- Stops brake dust from reaching an optical encoder where three electrical sockets pass through a cast wall in a motor.
- The wall is 4 mm thick. Its opening is an arc-shaped slot: centreline radius 33.3 mm from 48 to 113 degrees, counter-clockwise as seen from the brake's side, 8 mm wide with round ends on the encoder's side, narrowing by 2.5 degrees a side toward the brake.
- On the brake's side a rim stands at radius 37.5 mm, just outside the slot.
- Sockets, all 5 mm thick radially, centred at radius 33.3: 12 mm wide at 105 degrees, 7 at 75, 7 at 51. They come in from the brake's side, after the grommet is in place.
- It is fitted from the encoder's side, without tools or glue.
- Warm, dry, dusty; 10,000 a year.

One soft piece can seal the slot and all three sockets, so I mould it in silicone, in a tool that parts under the flange.

The body fills the slot and follows its taper, so it wedges as it is pushed in. A flange 1.2 thick laps 0.9 over the wall on the encoder's side and stops it. On the brake's side a tapered barb snaps behind the wall. The rim at radius 37.5 leaves no room outside the slot, so the barb catches along the inner edge, by about half a millimetre, and a little round the ends.

Through the flange's 1.2 mm, each of the three openings is 0.4 mm smaller than its socket in both directions, and grips it by 0.2 a side. At exactly the sockets' size, the rubber would touch the sockets but not squeeze them, and moulded silicone varies by 0.1 to 0.2 mm at this size, so a gap could open and let dust through. An opening that comes out 0.2 too large still grips by 0.1 a side. Within the wall the openings have the sockets' size, and about 1 to 1.5 mm of silicone remains on each long side. Toward the brake the openings flare by 12 degrees over the last 1.2 mm. The sockets arrive blind, and the flare leads them in; the 0.4 mm chamfer on their ends then takes them past the 0.2 step at the flange. Their drag pulls the flange off the wall, so the fitter checks that it lies flat, and presses it back by hand if it doesn't, before the encoder goes in. At the barb's tip the flare thins the outer side to about 0.8 mm, and to 0.4 at the corners of the 12 mm opening.

CAD program (CadQuery, mm):

```python
"""Lead grommet. z = 0 lies on the wall's face on the encoder's side, and z points toward the brake, from where the three sockets enter."""

import math
import cadquery as cq

CORE_DRAFT = 2.5
LUG_T = 3
BELL_WEB = 1
LEAD_CIRCLE = 33.3
PHASE_WAY, SWITCH_WAY, BRAKE_WAY = (105, 12, 3.5), (75, 7, 2.5), (51, 7, 2.5)  # angle, width of the socket, pitch of its contacts
SOCKET_T = 5
WINDOW_W, WINDOW_FROM, WINDOW_TO, GROMMET_LIP, GROMMET_BARB = 8, 48, 113, 0.9, 0.4
GROMMET_GRIP = 0.2  # squeeze on each side of a socket, through the flange


def polar(r, angle):
    return r * math.cos(math.radians(angle)), r * math.sin(math.radians(angle))


def on_way(seat, z=0):
    """The place of a socket: x points outward, y along the circle of leads."""
    return cq.Workplane(cq.Plane((*polar(LEAD_CIRCLE, seat[0]), z), (*polar(1, seat[0]), 0), (0, 0, 1)))


def radial(angle, z):
    """An upright workplane through the axis: x points outward, y along z."""
    return cq.Workplane(cq.Plane((0, 0, z), (*polar(1, angle), 0), (*polar(1, angle - 90), 0)))


def window(grow, z, height, taper=0, inward=0):
    """The arc through which the sockets stand, with round ends."""
    r, foot = LEAD_CIRCLE - inward, WINDOW_W / 2 + grow
    top = foot - height * math.tan(math.radians(taper))
    arc = (
        radial(WINDOW_FROM, z)
        .polyline([(r - foot, 0), (r + foot, 0), (r + top, height), (r - top, height)])
        .close()
        .revolve(WINDOW_TO - WINDOW_FROM, (0, 0), (0, 1))
    )
    first_end = (
        radial(WINDOW_FROM, z)
        .polyline([(r, 0), (r - foot, 0), (r - top, height), (r, height)])
        .close()
        .revolve(180, (r, 0), (r, 1))
    )
    last_end = (
        radial(WINDOW_TO, z)
        .polyline([(r, 0), (r + foot, 0), (r + top, height), (r, height)])
        .close()
        .revolve(180, (r, 0), (r, 1))
    )
    return arc.union(first_end).union(last_end)


def socket_section(seat, grow=0):
    return cq.Sketch().rect(SOCKET_T + 2 * grow, seat[1] + 2 * grow).vertices().fillet(0.6 + grow)


web, lip = LUG_T + BELL_WEB, 1.2
grommet = (
    window(GROMMET_LIP, -lip, lip)
    .union(window(0, 0, web, taper=CORE_DRAFT))
    .union(window(0.1, web, lip, taper=12, inward=GROMMET_BARB - 0.1))
)
for seat in (PHASE_WAY, SWITCH_WAY, BRAKE_WAY):
    grommet = (
        grommet
        .cut(on_way(seat, -lip).placeSketch(socket_section(seat, -GROMMET_GRIP)).extrude(lip))
        .cut(on_way(seat).placeSketch(socket_section(seat)).extrude(web + lip))
        .cut(on_way(seat, web).placeSketch(socket_section(seat)).extrude(2 * lip, taper=-12))
    )

result = grommet
```
